Two of these sleeves sit in each robot wrist, 600 a year, and each carries a gear shaft on two 20 × 42 × 12 ball bearings at 46 to 58 mm and 110 to 122 mm from the wrist's middle plane. Each enters a 58 mm bore, is held against a machined face at 70 mm with six M6 threads on a 70 mm circle, and must end at 122, since a gear turns just beyond. One of the two is also the far pivot of the tilting housing: a 90 × 125 × 18 bearing at 98 to 116 mm and the lip of a 90 mm seal run on its outside, with up to 15 kN radially, while the other stands in a 90.2 mm clearance bore.

One sleeve for both places means one set-up and one spare, so both get the outside that only the pivot needs.

From 70 to 122 mm the outside is 90 mm, for the large bearing and the seal. Behind the face it drops to a 58 mm spigot, 25 mm long, which takes the radial load so that the screws need not.

The pivot load acts 37 mm from the face: 15 × 37 = 555 N m. The six M6 screws see 4 × 555 / (6 × 0.07) = 5.3 kN each, below their preload of about 14 kN in class 12.9. They pass through the full length of the 90 mm part, with heads sunk 7 mm to clear the gear.

Inside, a 36 mm bore leaves a shoulder for each small bearing. The outer seat is 0.3 mm deeper than its bearing, which gives the shaft end play. C45 is strong enough; it is turned from bar, and the three bearing seats are ground in one holding.

CAD program (build123d, mm):

```python
"""Cartridge."""

import math
from collections import namedtuple
from build123d import *

WAY = {"+X": (1, 0, 0), "-X": (-1, 0, 0), "+Y": (0, 1, 0), "-Y": (0, -1, 0), "+Z": (0, 0, 1), "-Z": (0, 0, -1)}
PITCH = {3: 0.5, 4: 0.7, 5: 0.8, 6: 1, 8: 1.25, 10: 1.5, 12: 1.75, 16: 2, 20: 2.5, 24: 3}
CLEARANCE = {3: 3.4, 4: 4.5, 5: 5.5, 6: 6.6, 8: 9, 10: 11, 12: 13.5, 16: 17.5, 20: 22}
COUNTERBORE = {6: 11, 8: 15, 10: 18, 12: 20, 16: 26, 20: 33}
LEAD = 1            # lead-in chamfer of seats and spigots
PRESS = 0.03        # interference of pressed pins and hubs
BALL_FIT = 0.012    # a bearing's ring that turns against its load is this tight, and the other ring this loose
END_PLAY = 0.3      # of a shaft between two bearings
SLIP = 0.05         # play of pilots, off the spigot
Holes = namedtuple("Holes", "kind face level points size depth sink through")


def clear(face, level, points, m, depth, sink=0):
    return Holes("clear", face, level, points, m, depth, sink, True)


def polar(r, angle, at=(0, 0)):
    return at[0] + r * math.cos(math.radians(angle)), at[1] + r * math.sin(math.radians(angle))


def circle_of(d, angles, at=(0, 0)):
    """Points on a pitch circle: at the given angles, or so many evenly spaced and straddling the first axis."""
    if isinstance(angles, int):
        angles = [(k + 0.5) * 360 / angles for k in range(angles)]
    return [polar(d / 2, a, at) for a in angles]


BEARINGS = {"6004": (20, 42, 12, 69), "6204": (20, 47, 14, 106), "6205": (25, 52, 15, 128), "6304": (20, 52, 15, 140), "6006": (30, 55, 13, 116), "6008": (40, 68, 15, 190), "6308": (40, 90, 23, 630),
            "6904": (20, 37, 9, 38), "6011": (55, 90, 18, 390), "6012": (60, 95, 18, 420), "6918": (90, 125, 18, 570), "32010": (50, 80, 20, 370), "32014": (70, 110, 25, 840),
            "2216": (80, 140, 40, 2400), "1840": (200, 250, 24, 2600)}  # bore, outside, width, grams
ROLLERS = {"32010": "tapered roller bearing 32010", "32014": "tapered roller bearing 32014", "2216": "sealed spherical roller bearing BS2-2216-2RS", "1840": "cylindrical roller bearing NU 1840 C3"}
SEPARABLE = ("1840",)   # both its rings are tight; the inner one has no ribs, so that it slides into the rollers and takes no thrust
TIGHT_OUTSIDE = ("6205", "6918")
HOUSED = {size: outside + (-PRESS if size in SEPARABLE else -BALL_FIT if size in TIGHT_OUTSIDE else BALL_FIT) for size, (_, outside, *_) in BEARINGS.items()}
HOUSED["2216"] = BEARINGS["2216"][1] + SLIP   # G7: its outer ring slides, and takes no thrust
JOURNAL = {size: d + (PRESS if size in ROLLERS else -BALL_FIT if size in TIGHT_OUTSIDE else BALL_FIT) for size, (d, *_) in BEARINGS.items()}
WRIST_HUB_HALF = 70
CARTRIDGE_CIRCLE = 70
CARTRIDGE_PILOT = 58
CARTRIDGE_TOP = 122
CARTRIDGE_IN, CARTRIDGE_OUT = HOUSED["6004"] / 2, JOURNAL["6918"] / 2
CARTRIDGE = [(CARTRIDGE_IN, 45, -0.5), (CARTRIDGE_PILOT / 2 - SLIP / 2, 45, -LEAD), (CARTRIDGE_PILOT / 2 - SLIP / 2, WRIST_HUB_HALF), (CARTRIDGE_OUT, WRIST_HUB_HALF, -0.5), (CARTRIDGE_OUT, CARTRIDGE_TOP, -LEAD),
             (CARTRIDGE_IN, CARTRIDGE_TOP, -0.5), (CARTRIDGE_IN, CARTRIDGE_TOP - 12 - END_PLAY), (18, CARTRIDGE_TOP - 12 - END_PLAY), (18, 58), (CARTRIDGE_IN, 58)]
CARTRIDGE_SCREWS = clear("+Z", CARTRIDGE_TOP, circle_of(CARTRIDGE_CIRCLE, 6), 6, CARTRIDGE_TOP - WRIST_HUB_HALF, 7)


def spot(face, level, at=(0, 0)):
    point = list(at)
    point.insert("XYZ".index(face[-1]), level)
    return Vector(*point)


def on(face, level=0, at=(0, 0), turn=0):
    """The place on a face, with its z looking out of the face."""
    return Plane(spot(face, level, at), (0, 1, 0) if face[-1] == "X" else (1, 0, 0), WAY[face]).location * Rot(0, 0, turn)


def eased(corners):
    """An outline as a list of (point, middle): middle lies on the arc that leads to the point, or is None on a straight."""
    path = []
    for k, corner in enumerate(corners):
        here, r = Vector(*corner[:2]), corner[2] if len(corner) > 2 else 0
        back, ahead = ((Vector(*corners[i % len(corners)][:2]) - here).normalized() for i in (k - 1, k + 1))
        half = math.radians(back.get_angle(ahead)) / 2
        leg = -r if r <= 0 else r / math.tan(half)
        path.append((here + back * leg, None))
        if r:
            path.append((here + ahead * leg, here + (back + ahead).normalized() * (r / math.sin(half) - r) if r > 0 else None))
    return [((p.X, p.Y), m and (m.X, m.Y)) for p, m in path]


def sketch(axis, level, corners):
    """The face inside an outline, square to an axis."""
    path = [(spot(axis, level, p), m and spot(axis, level, m)) for p, m in eased(corners)]
    return Face(Wire([Edge.make_three_point_arc(a, m, b) if m else Edge.make_line(a, b) for (a, _), (b, m) in zip(path[-1:] + path, path) if (b - a).length > 1e-6]))


def section(corners):
    """A half section (radius, z), to be revolved about Z."""
    return sketch("Y", 0, corners)


def spun(face, corners, at=(0, 0), level=0, arc=360, turn=0):
    """A half section revolved about the axis that stands on a face."""
    with BuildPart() as part:
        revolve(section(corners), Axis.Z, arc)
    return part.part.moved(on(face, level, at, turn))


def cut(*solids):
    add(list(solids), mode=Mode.SUBTRACT)


def tap_drill(m):
    return round(m - PITCH[m] + 0.01, 1)


def hole_steps(holes):
    """(diameter, depth) of each step of a hole."""
    if holes.kind == "clear":
        return ([(COUNTERBORE[holes.size], holes.sink)] if holes.sink else []) + [(CLEARANCE[holes.size], holes.depth)]
    if holes.kind == "tap" and not holes.through:
        return [(holes.size, holes.depth), (tap_drill(holes.size), holes.depth + 2 * PITCH[holes.size])]
    return [(holes.size, holes.depth)]


def stepped(steps, lead=0):
    """The half section of a stepped bore below z = 0."""
    corners, top = [(0, 0)], 0
    for d, depth in steps:
        corners += [(d / 2 + lead, 0), (d / 2, -lead)] if lead and not top else [(d / 2, top)]
        corners.append((d / 2, top := -depth))
    return corners + [(0, top)]


def drill(*patterns):
    shapes = [(spun("+Z", stepped(hole_steps(holes))), holes) for holes in patterns]
    if shapes:
        cut(*(hole.moved(on(holes.face, holes.level, at)) for hole, holes in shapes for at in holes.points))


def turned(corners, *patterns):
    """A piece from the lathe, with its holes."""
    with BuildPart() as part:
        revolve(section(corners), Axis.Z)
        drill(*patterns)
    return part.part


result = turned(CARTRIDGE, CARTRIDGE_SCREWS)
```
